- A short hollow shaft that joins an encoder's code disc to the rear end of a servo motor's shaft.
- Datum: the end face of the motor shaft; plus is rearward.
- Motor shaft: a stub of 7.98 mm from -11 to 0, M4 thread in its end. At -11 it steps up to 14 mm. A slot 3.05 wide is cut in that step, 2.5 deep, its floor 3.6 from the axis, and marks the magnet poles.
- An M4 x 16 screw clamps the two together.
- Bearings: two inner rings of 12 mm bore, bonded on, from -10.5 to 0. They are preloaded by 20 N, which the screw must not disturb.
- Disc: glass, 12 mm bore, 1 thick, front face at +3.4. It is centred by its track before its glue sets.
- A board lies from 0 to +1, outside radius 10.5.
- 3000 rpm, clean and dry. 20,000 a year.

The screw's force must miss the bearings, so the bore has a floor. The screw presses this floor, 6 mm thick, onto the end of the motor's stub, and no other face takes its force: the sleeve's front stays 0.5 mm clear of the motor shaft's step.

It is turned from 303 stainless, which cuts freely and doesn't rust beside the optics. Journal and bore are made in one chucking, so the bearings' axis follows the motor's. The journal is 11.98 mm, which leaves 0.02 for glue, and the bore 8, so 2 mm of wall remains. A 14 mm shoulder at 0 stops the rear ring.

The disc lies on an 18 mm flange at +3.4, clear of the board. Its pilot is 11.7 mm, loose on purpose, so that the disc can be shifted until its track runs true.

A dog 3 mm wide, milled last, reaches 2 mm into the motor shaft's slot and sets the disc's angle to the poles.

CAD program (FreeCAD, mm):

```python
"""Encoder shaft. The centre screw clamps the floor of its bore against the motor shaft's end, and leaves the bearings' preload alone; its dog, on +y, clocks it to the poles."""

import FreeCAD as App
import Part
from FreeCAD import Vector

CLEAR = {2: 2.2, 3: 3.4, 4: 4.5, 5: 5.5, 6: 6.6}  # clearance holes
ENCODER_BEARING = (12, 21, 5)
BOND_PLAY = 0.02
STUB_D = 8
STUB_L = 11
CLOCK_W = 3
DOG_L = 2
ENCODER_FACE = -135
HOUSING_L = 12.5
HOUSING_LIP = 2
PRELOAD_SHIM = 18, 20.9, 0.5  # bore, outside, thickness; parts the outer rings, so that the pair can be preloaded back to back
SLEEVE_SHOULDER_D, DISC_FLANGE_D, DISC_Z, SLEEVE_END, SHOULDER_GAP = 14, 18, 3.4, 6, 0.5
DISC_BORE = 12
SHAFT_SHOULDER = ENCODER_FACE + HOUSING_L - HOUSING_LIP + SHOULDER_GAP
SHAFT_REAR = SHAFT_SHOULDER - STUB_L


def half_section(points):
    """The (radius, z) outline of a round feature."""
    corners = [Vector(r, 0, z) for r, z in points]
    return Part.Face(Part.makePolygon(corners + corners[:1]))


SLEEVE_FRONT, SLEEVE_SHOULDER = HOUSING_LIP - HOUSING_L, HOUSING_LIP - HOUSING_L + 2 * ENCODER_BEARING[2] + PRELOAD_SHIM[2]
SLEEVE_R, DISC_PILOT_R = (ENCODER_BEARING[0] - BOND_PLAY) / 2, DISC_BORE / 2 - 0.15  # the disc is centred by its track, with its index over the dog, before the glue sets
DOG_END = SLEEVE_FRONT - SHOULDER_GAP - DOG_L
SLEEVE_JOURNAL = [(SLEEVE_R - 0.6, DOG_END), (SLEEVE_R - 0.3, DOG_END + 0.3), (SLEEVE_R - 0.3, SLEEVE_FRONT), (SLEEVE_R, SLEEVE_FRONT + 0.3), (SLEEVE_R, SLEEVE_SHOULDER), (SLEEVE_SHOULDER_D / 2, SLEEVE_SHOULDER), (SLEEVE_SHOULDER_D / 2, DISC_Z - 2),
                  (DISC_FLANGE_D / 2, DISC_Z - 2), (DISC_FLANGE_D / 2, DISC_Z)]
SLEEVE_PILOT = [(DISC_PILOT_R - 0.3, SLEEVE_END), (DISC_PILOT_R, SLEEVE_END - 0.3), (DISC_PILOT_R, DISC_Z), (DISC_FLANGE_D / 2, DISC_Z)]
SLEEVE_BORE_END = ENCODER_FACE - SHAFT_REAR

bore = [(CLEAR[4] / 2, SLEEVE_END), (CLEAR[4] / 2, SLEEVE_BORE_END), (STUB_D / 2, SLEEVE_BORE_END), (STUB_D / 2, DOG_END + 0.4), (STUB_D / 2 + 0.4, DOG_END)]
sleeve = half_section([*SLEEVE_JOURNAL, *SLEEVE_PILOT[-2::-1], *bore]).revolve(Vector(0, 0, 0), Vector(0, 0, 1), 360)
around_dog = Part.makeCylinder(SLEEVE_R + 1, SLEEVE_FRONT - DOG_END, Vector(0, 0, DOG_END))
dog = Part.makeBox(CLOCK_W, SLEEVE_R + 2, SLEEVE_FRONT - DOG_END, Vector(-CLOCK_W / 2, 0, DOG_END))
sleeve = sleeve.cut(around_dog.cut(dog)).removeSplitter()

result = sleeve
Part.show(result)
```
